- Holds a rotor's motor at the end of an aircraft arm, with its speed controller underneath.
- Datum: the rotor's axis where it crosses the arm tube's axis. Heights are along the rotor.
- Arm tube: 25 mm outside, ending 35 mm inboard of the datum. The rotor leans 3° to one side on half the arms and to the other side on the rest.
- Motor: 60 mm base from height 6 upward; four M3 screws on a 53 mm circle at 45°, whose sleeves bear at height 4.5.
- Heat sink: 61 mm across, and 65.2 mm over the 5 mm radius lugs round its screws, bearing at height −6 on the same screws.
- Controller board: 55 mm across, with a notch 7.5 mm wide at each of the four screws, in to 22.75 mm from the rotor's axis; top face at height −2.9, pressed upward with about 140 N.
- Leads of 5 and 2 mm come out of the tube, 5 mm either side of its axis.
- Load: 25 N thrust, 0.95 N m peak torque.
- 9,000 a year.

Glass-filled nylon, moulded, lets one piece be ring, tube socket and board clamp at once. At 9,000 a year a mould with one slide for the socket is justified.

The ring is 62 mm outside with a 2.7 mm wall, and fills the 10.5 mm between the motor's sleeves and the heat sink. It runs on along the socket as a band, with R7 blends, so thrust passes into the tube without a sharp corner. Four bosses take the through screws. Ribs on them stop the board at its height, with about 35 N on each.

The socket holds 27 mm of tube, bonded, with a cross rivet. Because it is round, the pod can be bonded at either lean, and one moulding serves all arms. Above and below the ring the socket is cut back to clear the motor and heat sink.

Two windows in the socket's end wall pass the leads, and a cable tie can bear on the bar between them. Sides draft 1° from the mid-plane.

The model, in CadQuery:

```python
"""Motor pod. Ring, band and socket are one solid over the ring's whole height."""

import math
import cadquery as cq

DRAFT = 0.7
CLEAR = {2: 2.4, 2.5: 2.9, 3: 3.4, 4: 4.05, 5: 5.1}  # hole for each screw
board_t = 1.6
tube_d = 25
pod_r, pod_wall, pod_h, pod_mouth, pod_seat, pod_rivet = 31, 2.7, 6, 62, 35, 49
pod_socket_r, pod_band, pod_blend, pod_root = 14.8, 15.3, 7, 1  # the ring runs on along the socket as a band; radii beside and above their joint
bolt_r, bolt_angles = 26.5, (45, 135, 225, 315)
pod_lug_r, pod_lug_at = 5, 27.6
pad_gap = 1.5
damper_lip = 1
washer_t = 0.5
sink_r = 30.5
base_z = 6


def polar(r, angle):
    return r * math.cos(math.radians(angle)), r * math.sin(math.radians(angle))


def turned(profile):
    """Revolves corners (radius, z) about z."""
    return cq.Workplane("XZ").polyline(profile).close().revolve(360, (0, 0), (0, 1))


def lean(height, draft=DRAFT):
    return abs(height) * math.tan(math.radians(draft))


seat_r = tube_d / 2 + 0.03  # bonded seat of a tube, at its floor
bolts = [polar(bolt_r, a) for a in bolt_angles]
esc_z = -pod_h + pad_gap
pod_top = base_z - damper_lip - washer_t
pod_window_len = 10.5
pod_windows = (  # one for each lead; their tie bears between the two
    cq.Sketch()
    .rarray(1.6 + 11.7, 1, 2, 1)
    .rect(11.7 - 1.6, 6.4)
    .reset()
    .vertices()
    .fillet(2.5)
)
pod_lugs = [polar(pod_lug_at, a) for a in bolt_angles]

inner, clear = pod_r - pod_wall, sink_r + 0.2 + pod_root

# the blend touches the band at blend_x and the ring at (touch_x, touch_y)
blend_y = pod_band + pod_blend
blend_x = -math.sqrt((pod_r + pod_blend) ** 2 - blend_y**2)
touch_x = blend_x * pod_r / (pod_r + pod_blend)
touch_y = blend_y * pod_r / (pod_r + pod_blend)
band_end = 1 - pod_mouth


def ring():
    """Outline of the ring and its band."""
    return (
        cq.Workplane("XY")
        .moveTo(pod_r, 0)
        .threePointArc(polar(pod_r, 60), (touch_x, touch_y))
        .tangentArcPoint((blend_x, pod_band), relative=False)
        .lineTo(band_end + 1, pod_band)
        .tangentArcPoint((band_end, pod_band - 1), relative=False)
        .lineTo(band_end, 1 - pod_band)
        .tangentArcPoint((band_end + 1, -pod_band), relative=False)
        .lineTo(blend_x, -pod_band)
        .tangentArcPoint((touch_x, -touch_y), relative=False)
        .threePointArc(polar(pod_r, -60), (pod_r, 0))
        .close()
    )


# socket
pod = cq.Workplane("YZ", origin=(-pod_mouth, 0, 0)).circle(pod_socket_r).extrude(pod_mouth - 20)

# room for heat sink and motor
for s, z, root in ((-1, -pod_h, ">Z"), (1, pod_top, "<Z")):
    room = turned([(0, z), (clear, z), (clear + 0.3, s * 16), (0, s * 16)])
    pod = pod.cut(room.edges(root).fillet(pod_root))

# ring with its lugs, and the rivet's seats
for s, z in ((-1, -pod_h), (1, pod_top)):
    pod = pod.union(ring().extrude(z, taper=1))
    pod = pod.union(cq.Workplane("XY").pushPoints(pod_lugs).circle(pod_lug_r).extrude(z, taper=1))
    pod = pod.union(cq.Workplane("XY", origin=(-pod_rivet, 0, s * 13.5)).circle(3.4).extrude(s * 1.5))

pod = pod.cut(turned([(0, -pod_h), (inner + 0.1, -pod_h), (inner, 0), (inner + 0.1, pod_top), (0, pod_top)]))

# bolt bosses
for z in (-pod_h, pod_top):
    pod = pod.union(cq.Workplane("XY").pushPoints(bolts).circle(3.6).extrude(z, taper=1))

# these hold the board down
pod = pod.union(
    cq.Workplane("XY", origin=(0, 0, esc_z + board_t))
    .polarArray(bolt_r - 4, 45, 360, 4)
    .rect(4, 3)
    .extrude(1 - (esc_z + board_t))
)
pod = pod.cut(cq.Workplane("XY").pushPoints(bolts).circle(CLEAR[3] / 2).extrude(pod_h, both=True))

# seat of the tube
pod = pod.cut(
    cq.Workplane("XY")
    .polyline([
        (-pod_mouth, 0),
        (-pod_mouth, seat_r + lean(pod_mouth - pod_seat, 0.55)),
        (-pod_seat, seat_r),
        (-pod_seat, 0),
    ])
    .close()
    .revolve(360, (0, 0), (1, 0))
)
pod = pod.cut(
    cq.Workplane("YZ", origin=(-pod_seat, 0, 0))
    .placeSketch(pod_windows)
    .extrude(pod_window_len, taper=DRAFT)
)

# rivet hole
pod = pod.cut(cq.Workplane("XY", origin=(-pod_rivet, 0, 0)).circle(3.1 / 2).extrude(15, both=True))

result = pod
```
